- The shaft on which a robot's forearm rocks, between the two plates of the upper arm.
- Datum: inner face of the first plate. The second plate's inner face is at 16.4 mm, set by spacers elsewhere.
- One M3 screw passes through both plates and the axle, and clamps them together.
- The forearm has two plastic bushes, bore 6.02 to 6.07 mm, at 0.2 to 4.2 mm and 12.2 to 16.2 mm.
- A soft 4.5 mm air hose passes over the middle and rubs on it.
- Load: 22 N on the forearm, 90 N if a drive jams. In a jam it acts 19.4 mm from the datum, outside the bushes.
- 1,000 a year, run dry and indoors.

The axle has two jobs: a running surface for the bushes, and a strut that takes the screw's clamping force. A plain tube does both. It is 16.4 mm long, the same as the spacers, so the plates stay parallel when the screw is tight.

I turn it from stainless 303 to 5.95 mm, which leaves 0.07 to 0.12 mm in the bushes and a smooth, uncoated surface for the hose. The bore is 3.2 mm, close on the screw, and leaves a wall of 1.4 mm.

In a jam the load acts outside the bushes, so the farther one takes 90 x 17.2 / 12 = 129 N, 2.2 mm from its plate. That is at most 284 N mm on a section of 19 mm³, or 15 MPa, so the hollow shaft is strong enough. Chamfers of 0.3 mm at both ends help it into the bushes.

CAD program (OpenSCAD, mm):

```openscad
// Elbow axle.

$fn = 96;

T = 2;  // every plate
M3_PIVOT_HOLE = 3.2;  // close clearance on the M3 screw
FLANGE_T = 1;
JOURNAL_D = 5.95;
END_PLAY = 0.2;
LAYER = T + FLANGE_T;
EDGE = 0.3;
FORE_GAP = 10;
UPPER_GAP = FORE_GAP + 2 * (LAYER + END_PLAY);

module ring(d, bore, length, edge) {
    rotate_extrude()
        polygon([
            [bore / 2, 0],
            [d / 2 - edge, 0],
            [d / 2, edge],
            [d / 2, length - edge],
            [d / 2 - edge, length],
            [bore / 2, length]
        ]);
}

ring(d = JOURNAL_D, bore = M3_PIVOT_HOLE, length = UPPER_GAP, edge = EDGE);
```
